Background: a small gearmotor turns a robot's claw through one pair of spur gears. The camera's pan uses the same pair at lower load. This is the larger gear. Lengths are from the outer face of the spindle's bearing.

- Drives a 20 mm spindle that has a flat 8.8 mm from its axis.
- Torque is 11.5 N m rated and 17 N m peak, in both directions.
- Meshes with a hardened pinion of module 1 with 22 teeth, at 27.5 mm centres. The pinion's teeth lie from 9 to 17 mm.
- May touch only the bearing's inner ring, which is 23.8 mm across.
- A circlip on the spindle sits at 17 mm.
- Must not rattle on the spindle.
- 120 a year.

Centres of 27.5 mm and 22 pinion teeth leave 33 teeth for this gear. At rated torque the teeth carry 11.5 N m / 16.5 mm = 700 N on a face only 8 mm wide. I estimate 1,380 MPa on the flanks, too much for soft steel. The gear is therefore hobbed from 16MnCr5, and its teeth are case-hardened.

It fills the 17 mm between bearing and circlip. First comes a nose, 23.5 mm across and 2 mm long, which touches the inner ring alone. Then come a 29 mm hub and the teeth.

A D-shaped bore drives by the spindle's flat, so no keyway weakens the rim: 5.2 mm of steel remains under the teeth. Such a bore can't be ground after hardening, so it is made 0.06 mm wider for the distortion. An M4 set screw in the hub presses on the flat and takes out that play.

The model, in CadQuery:

```python
"""Spindle gear."""

import math
import cadquery as cq

LEAD_IN = 0.5
SPUR_BACKLASH = 0.08
SPINDLE_D = 20
SPINDLE_TEETH = 33
SPINDLE_FLAT = 8.8
QUENCH_ROOM = 0.06  # a hardened gear's D hole can't be ground, and is this much wider for what the quench moves it


def d_hole(d, flat, low, high):
    """A hole along Z for a shaft with a flat on +x."""
    r, x = d / 2 + 0.02, flat + 0.025
    y = math.sqrt(r**2 - x**2)
    return (
        cq.Workplane("XY", origin=(0, 0, low))
        .moveTo(x, -y)
        .threePointArc((-r, 0), (x, y))
        .close()
        .extrude(high - low)
    )


def teeth(module, count, backlash, level, width, addendum=1):
    """20 degree involute teeth, one of them on +x."""
    pitch, pressure = module * count / 2, math.radians(20)
    base, root, tip = pitch * math.cos(pressure), pitch - 1.25 * module, pitch + addendum * module

    def flank(r, side, k):
        roll = math.acos(min(base / r, 1))
        half = (math.pi * module / 2 - backlash) / (2 * pitch) + math.tan(pressure) - pressure - math.tan(roll) + roll
        angle = side * half + 2 * math.pi * k / count
        return r * math.cos(angle), r * math.sin(angle)

    low = max(base, root)
    outline = cq.Workplane("XY", origin=(0, 0, level)).moveTo(*flank(root, -1, 0))
    for k in range(count):
        if low > root:
            outline = outline.lineTo(*flank(low, -1, k))
        outline = (
            outline.threePointArc(flank(pitch, -1, k), flank(tip, -1, k))
            .lineTo(*flank(tip, 1, k))
            .threePointArc(flank(pitch, 1, k), flank(low, 1, k))
        )
        if low > root:
            outline = outline.lineTo(*flank(root, 1, k))
        if k < count - 1:
            outline = outline.lineTo(*flank(root, -1, k + 1))
    return outline.close().extrude(width)


count = SPINDLE_TEETH
width = 8
bore = SPINDLE_D
hub = 29
nose = 23.5
nose_l = 2
flat = SPINDLE_FLAT

mouth = bore + 2 * LEAD_IN
lead_in = cq.Solid.makeCone(mouth / 2, flat, mouth / 2 - flat)
cross_hole = cq.Workplane("YZ", origin=(0, 0, nose_l + 3.5)).circle(4 / 2).extrude(hub / 2)

gear = (
    cq.Workplane("XY")
    .circle(nose / 2)
    .extrude(nose_l)
    .union(cq.Workplane("XY", origin=(0, 0, nose_l)).circle(hub / 2).extrude(7))
    .union(teeth(1, count, SPUR_BACKLASH, nose_l + 7, width))
    .cut(d_hole(bore + QUENCH_ROOM, flat, 0, nose_l + 7 + width))
    .cut(cq.Workplane(obj=lead_in))
    .cut(cross_hole)
)

result = gear
```
